- Job: one sloping side of a triangular table base; it joins a corner leg to the rear leg and holds the top down.
- Datum: mid-length, top edge, inner face; plus is towards the rear leg.
- Leg faces at ±263.4 mm. Their mortises are 8 × 90 mm and 25 mm deep, centred 57.5 mm down and 10 mm outward from the inner face, with 3.5 mm corners. 6 mm pegs cross them 10 mm in, 22 mm above and below centre.
- A cross rail, 20 mm thick and 115 mm high, drops in from above at 45°. It covers the inner face from −22.9 to +5.4 mm and enters 6 mm, its tip clipped square to the face. Two 6 × 25 mm pegs from outside, at −8.9 mm, 35.5 and 79.5 mm down, hold it. A slide pushes it towards the rear leg.
- Buttons at −110 and +185 mm have tongues 26 mm wide and 7 mm thick, 9 mm below the top edge and 7 mm in. They shift up to 3 mm, at 45° to the apron.
- Load: 250 N from the top.
- Indoors, low cost; 100 a year.

The cross rail is 115 mm high, so the apron takes the same height and the rail seats over its full depth. In 20 mm pine, 250 N at mid-span gives 250 × 527 / 4 = 33 N·m, about 1 MPa even where the housing leaves 14 mm.

- **Ends:** tenons 7.8 mm thick and 24 mm long, rounded to fill the mortises and bored for two pegs each.
- **Cross rail:** a housing 6 mm deep, open from edge to edge so that the rail drops in. One wall is square and the other slopes at 45° with the rail. The sloping wall takes the slide's push, so the pegs don't carry it alone.
- **Buttons:** two grooves 44 mm long, 8 mm high and 10 mm deep. A tongue has 9 mm to spare at each side and 3 mm at its tip, enough for the top's movement.

The grooves and housing are routed from the inner face. The lower edges are eased to 2 mm, and the apron is painted with its glue faces bare.

The model, in FreeCAD:

```python
"""Left apron.

The origin is the middle of the board: the brief's datum, on the top edge and inner face,
lies at y = -10, z = 57.5. +x is towards the rear leg.
"""

import FreeCAD as App
import Part
from FreeCAD import Vector
from math import sqrt

BOARD = 20
EASE = 2
BUTTON_SCREW = 30
BITE = 14
PEG_D = 6
STOP_D = 12
LEG = 46
DRAW_LEG = 40
LEG_Y = 405
FRAME_X = DRAW_LEG + BOARD / 2
CROWN_X = FRAME_X + LEG_Y
APRON_H, REVEAL = 115, 2
APRON_OUT = (LEG - BOARD) / 2 - REVEAL  # a diagonal apron's middle, from its legs' middles
DIAGONAL_L = LEG_Y * sqrt(2) - LEG
TENON = (8, 90, 24)
FIT = 0.2
MORTISE_R = 3.5  # tenons are rounded to fill their routed mortises
PEG_IN = 10
PEG_Z = (-22, 22)
STAGE = 165
STOP_X = FRAME_X + BOARD / 2 + STOP_D / 2 + STAGE
GUIDE_X, HOUSING, GUIDE_PEG = STOP_X + STOP_D / 2, 6, 14
GUIDE_HALF = CROWN_X + (APRON_OUT - BOARD / 2) * sqrt(2) - GUIDE_X
HOUSING_AT = (GUIDE_X - FRAME_X - GUIDE_HALF) / sqrt(2)  # along the diagonal apron
HOUSING_W = BOARD * sqrt(2)
BUTTON_AT = (-110, 185)  # along the diagonal apron
BUTTON_T = BUTTON_SCREW - BITE
TONGUE_L = 10
TONGUE_T = 7
GROOVE_L, GROOVE_W = 44, 8
GROOVE_Z = APRON_H / 2 - BUTTON_T + TONGUE_T - GROOVE_W / 2
LEFT = 1


def centred_box(length, width, height, centre=Vector(0, 0, 0)):
    """A box about its centre."""
    return Part.makeBox(
        length, width, height, centre - Vector(length / 2, width / 2, height / 2)
    )


def apron_board(length, joint):
    """An apron along x with a tenon at each end."""
    thick, high, long = joint
    tenons = centred_box(length + 2 * long, thick - FIT, high - FIT)
    tenons = tenons.makeFillet(MORTISE_R, [e for e in tenons.Edges if e.BoundBox.XLength > 1])
    board = centred_box(length, BOARD, APRON_H)
    lower = [e for e in board.Edges if e.BoundBox.XLength > 1 and e.CenterOfMass.z < 0]
    return board.makeFillet(EASE, lower).fuse(tenons)


hand = LEFT

inside, floor = -hand * BOARD / 2, hand * (HOUSING - BOARD / 2)

peg_x = DIAGONAL_L / 2 + PEG_IN
peg_holes = [
    Part.makeCylinder(PEG_D / 2, 2 * BOARD, Vector(x, -BOARD, z), Vector(0, 1, 0))
    for x in (-peg_x, HOUSING_AT + GUIDE_PEG, peg_x)
    for z in PEG_Z
]

grooves = []
for at in BUTTON_AT:
    groove = centred_box(GROOVE_L, 2 * TONGUE_L, GROOVE_W, Vector(at, inside, GROOVE_Z))
    corners = [e for e in groove.Edges if e.BoundBox.YLength > 1]
    grooves.append(groove.makeFillet(MORTISE_R, corners))

# housing for the guide rail
profile = [(0, inside), (HOUSING_W, inside), (HOUSING_W - HOUSING, floor), (0, floor), (0, inside)]
outline = Part.makePolygon([Vector(HOUSING_AT + x, y, -APRON_H / 2) for x, y in profile])
housing = Part.Face(outline).extrude(Vector(0, 0, APRON_H))

result = apron_board(DIAGONAL_L, TENON).cut(grooves).cut(housing).cut(peg_holes)
Part.show(result)
```
